- Joins two toy beams lying side by side; a child pushes it in and pulls it out by hand, many times.
- Datum: the plane midway between the beams, on the hole's axis. Both sides are alike.
- Beam on each side: near face at 0.1 mm, far face at 7.9 mm.
- Hole: 4.9 mm at its narrowest, counterbored 6.2 × 0.8 mm at both faces. The far counterbore starts at 7.1 mm.
- Nothing may stand out beyond the far faces.
- The joint must resist turning and hold against a light pull, letting go at roughly 25 N.
- Indoor use.
- 89 a product (78 black, 10 blue, 1 red): 5.34 million a year.

The joint has to snap, grip and release, so the pin is springy acetal, hollow and slotted. A 6 mm collar, 1.5 mm long, sits in the two near counterbores and sets the depth. Each end reaches 7.85 mm, just inside the far face.

A 1.6 mm slot splits each end into two fingers. Their lips measure 5.5 mm across and catch at 7.1 mm. To pass the hole, each finger bends in 0.3 mm over 5.6 mm: 1.5 × 1.7 × 0.3 / 5.6² = 2.4% strain, which acetal recovers from. A gentle ramp leads in and a steeper one lets go. The shank is oval, 4.99 by 4.8 mm, so the 4.9 mm hole squeezes it and friction resists turning.

At over five million a year it must come from simple many-cavity moulds. The pin lies in the parting, core pins form its 3.1 mm bore, and the gate sits on a flat 0.55 mm below the collar's rim, clear of the counterbore.

The part in CadQuery (millimetres):

```python
"""Pin. A slotted snap pin with its collar at the origin, one module toward -X and the rest toward +X."""

import cadquery as cq

M = 8  # hole pitch, one module
DRAFT = 0.6
PIN_SHANK, PIN_BORE = 4.8, 3.1  # standard pin
PIN_TIGHT, PIN_FREE = 4.99, 4.7  # across the fingers of a friction pin and of a smooth pin
PIN_COLLAR, PIN_COLLAR_LONG = 6, 1.5
PIN_LIP, PIN_LIP_AT, PIN_CREST, PIN_END = 5.5, 7.1, 7.32, 7.85
PIN_SLOT, PIN_SLOT_LONG = 1.6, 6.5
GATE_SINK = 0.55  # a gate beside a running or seating face lies this far below it


def pin_lip():
    """One finger's lip: a bead of the shank's size, which passes the hole when the finger bends in. A gentle ramp leads in, a steep one lets go."""
    r = PIN_FREE / 2
    return (
        cq.Workplane("XY")
        .polyline([(PIN_LIP_AT, 0), (PIN_END, 0), (PIN_END, r - 0.33), (PIN_CREST + 0.1, r), (PIN_CREST, r), (PIN_LIP_AT, r - 0.3)])
        .close()
        .revolve(360, (0, 0, 0), (1, 0, 0))
    )


def pin_shank(d, bore=PIN_BORE):
    """A hollow shank along +X that ends in two fingers. A friction pin's is oval, so that it springs in the hole."""
    lip = pin_lip()
    lip_shift = (PIN_LIP - PIN_FREE) / 2
    hollow = cq.Workplane("YZ", origin=(M, 0, 0)).circle(bore / 2).extrude(-M, taper=DRAFT)
    slot = cq.Workplane("XY").center(M, 0).slot2D(2 * PIN_SLOT_LONG, PIN_SLOT).extrude(M, both=True)
    return (
        cq.Workplane("YZ")
        .slot2D(d, PIN_SHANK)
        .extrude(PIN_CREST + 0.05)
        .union(lip.translate((0, lip_shift, 0)))
        .union(lip.translate((0, -lip_shift, 0)))
        .cut(hollow)
        .cut(slot)
    )


def collar_flat():
    """What is taken off a pin's collar on +Y, so that its gate clears the counterbore."""
    return (
        cq.Workplane("XY")
        .box(PIN_COLLAR_LONG, M, M, centered=(True, False, True))
        .translate((0, PIN_COLLAR / 2 - GATE_SINK, 0))
    )


d = PIN_TIGHT
shank = pin_shank(d)

result = (
    cq.Workplane("YZ")
    .circle(PIN_COLLAR / 2)
    .circle(PIN_BORE / 2 + 0.2)
    .extrude(PIN_COLLAR_LONG / 2, both=True)
    .cut(collar_flat())
    .union(shank)
    .union(shank.rotate((0, 0, 0), (0, 0, 1), 180))
)
```
